Background: a robot's hip cradle rocks on a drive behind it and on this pivot in front. Measure along the pivot from the front face of the pelvis plate, outward positive.

Requirements:
- Runs in a needle cup without an inner ring: 22 mm across the needles, from −10 to 0 mm.
- Sits in the aluminium cradle, whose face is at −11 mm. Its bore is 12 mm less 0.03 mm and 8.7 mm deep, with a 0.4 mm chamfer at its mouth. A drive lies directly behind and must not be touched.
- Goes in from the front, through the bearing, after the cradle is in place.
- A fixed ring with a 25 mm bore lies in front of the cup, from 0 to 1.5 mm.
- Radial load 4.2 kN at the middle of the needles; rocking from −25 to 45°, with landing shocks.
- 200 a year.

Needles run directly on this pin, so its surface must be hard while its core stays tough under shocks. I turn it from 16MnCr5, case-harden it and grind it.

The 22 mm journal runs from −11 to 0 mm, and its rear shoulder stops on the cradle. The 12 mm shank goes 8 mm into the bore, so it ends 0.7 mm before the bore does and can't touch the drive. A 17 mm head stands 2 mm out through the ring.

The weakest section is the root of the shank, 6 mm from the load. With the 7 mm hole through the pin, stress is 4,200 × 6 / 150 = 168 N/mm². A 0.3 mm radius there softens the notch and clears the 0.4 mm chamfer of the bore, so the shoulder lies flat on the cradle's face. A 0.5 mm radius would ride on the chamfer's edge, about 0.01 mm short of that face. With 0.3 mm the notch raises the stress about 2.6 times, to 168 × 2.6 = 437 N/mm², which the hardened case bears. The short seat in aluminium is the weak spot: edge pressure is high, and only the shoulder relieves it, so I would load-test that joint first.

The model, in FreeCAD:

```python
"""Hip pivot. Pressed into the cradle up to its journal, on which the needles run."""

import math

import FreeCAD as App
import Part
from FreeCAD import Vector

LEAD_IN = 0.4
PIN_D = 12
PLATE = 10
PIVOT_NEEDLE = (22, 28, 10)  # HK2210 on each hip pivot: journal, outside, width
PIVOT_SHOULDER, PIVOT_LONG, PIVOT_ROOT = PLATE + 1, 19, 0.3  # behind the plate's face: where the pivot stops on the cradle, and its end; radius in its corners, which clears the chamfer of the cradle's bore


def outline(corners):
    """A polygon; a third number rounds that corner, or chamfers it if negative."""
    points, ends = [Vector(c[0], 0, c[1]) for c in corners], []
    for k, corner in enumerate(corners):
        here, size = points[k], corner[2] if len(corner) > 2 else 0
        back, on = (points[k - 1] - here).normalize(), (points[(k + 1) % len(points)] - here).normalize()
        half = back.getAngle(on) / 2
        cut = size / math.tan(half) if size > 0 else -size
        ends.append((here + back * cut, here + (back + on).normalize() * (size * (1 / math.sin(half) - 1)) if size > 0 else None, here + on * cut))
    return closed(ends)


def closed(ends):
    edges = []
    for (start, middle, end), following in zip(ends, ends[1:] + ends[:1]):
        if (start - end).Length > 1e-6:
            edges.append(Part.LineSegment(start, end).toShape() if middle is None else Part.Arc(start, middle, end).toShape())
        if (end - following[0]).Length > 1e-6:
            edges.append(Part.LineSegment(end, following[0]).toShape())
    return Part.Face(Part.Wire(edges))


def turned(profile):
    """Revolves corners (radius, z) about Z."""
    return outline(profile).revolve(Vector(0, 0, 0), Vector(0, 0, 1), 360)


root = PIVOT_ROOT

journal = PIVOT_NEEDLE[0] / 2
pin = turned([(3.5, -PIVOT_LONG), (PIN_D / 2, -PIVOT_LONG, -0.6), (PIN_D / 2, -PIVOT_SHOULDER, root), (journal, -PIVOT_SHOULDER, -0.6), (journal, 0, -0.3),
              (8.5, 0, root), (8.5, 2, -LEAD_IN), (3.5, 2, -LEAD_IN)])

result = pin
Part.show(result)
```
